One part, used twice in each baking pan: it grips the mains cord in the base, and a steel wire coil with its leads in the lid. That makes 200,000 a year.

Datum: the plane of two boss faces, 8 mm across, 22 mm apart, cored 2.9 mm and 12 mm deep. Midway between them a fixed rib stands back 7 mm from that plane. The cord is 8.5 mm across, the coil 8 mm, and each lies between the rib and this part, square to the line of the bosses.

The cord must hold a 100 N pull. In the lid there is room for 36 mm of length, and for 9.5 mm of depth from the datum, including screw heads 2.9 mm high. It is warm there, and the part touches mains insulation.

A plain flat bar does both jobs, because the 7 mm gap is the same: it squeezes the cord by 1.5 mm and the coil by 1 mm.

With friction of about 0.5 on both sides, holding 100 N takes a grip of 100 N. Over the 22 mm span that bends the bar by 550 N·mm. A section of 10 × 5.5 mm has 50 mm³, so the stress is 11 MPa, well inside what phenolic bears. With the screw heads the depth is 8.4 mm, which fits the lid.

The bar is 32 mm long with 3 mm corners. It is compression moulded in phenolic, which insulates and does not creep away from the cord in the warmth as a soft plastic would. Its sides taper 2° from the gripping face, where the mould parts. Two cored 4 mm holes take 3.5 × 16 mm tapping screws.

The model, in CadQuery:

```python
"""Cord clamp. Squeezes the cord against a rib of the base, or the steel wire coil with its leads against one of the lid"""

from math import radians, tan
import cadquery as cq

DRAFT = 1
CLAMP_PITCH = 22
CLAMP_T = 5.5


def boss(d, tip, root, draft=DRAFT):
    """Drafted peg or socket, d across at height tip, widening toward height root."""
    radii = (d / 2, d / 2 + abs(root - tip) * tan(radians(draft)))
    return cq.Solid.makeCone(
        *(radii if tip < root else radii[::-1]), abs(root - tip), pnt=cq.Vector(0, 0, min(tip, root))
    )


outline = cq.Sketch().rect(CLAMP_PITCH + 10, 10).vertices().fillet(3)
socket = boss(4, 0, -CLAMP_T)

result = (
    cq.Workplane("XY")
    .placeSketch(outline)
    .extrude(-CLAMP_T, taper=2)
    .cut(cq.Workplane(obj=socket.translate(cq.Vector(-CLAMP_PITCH / 2, 0, 0))))
    .cut(cq.Workplane(obj=socket.translate(cq.Vector(CLAMP_PITCH / 2, 0, 0))))
)
```
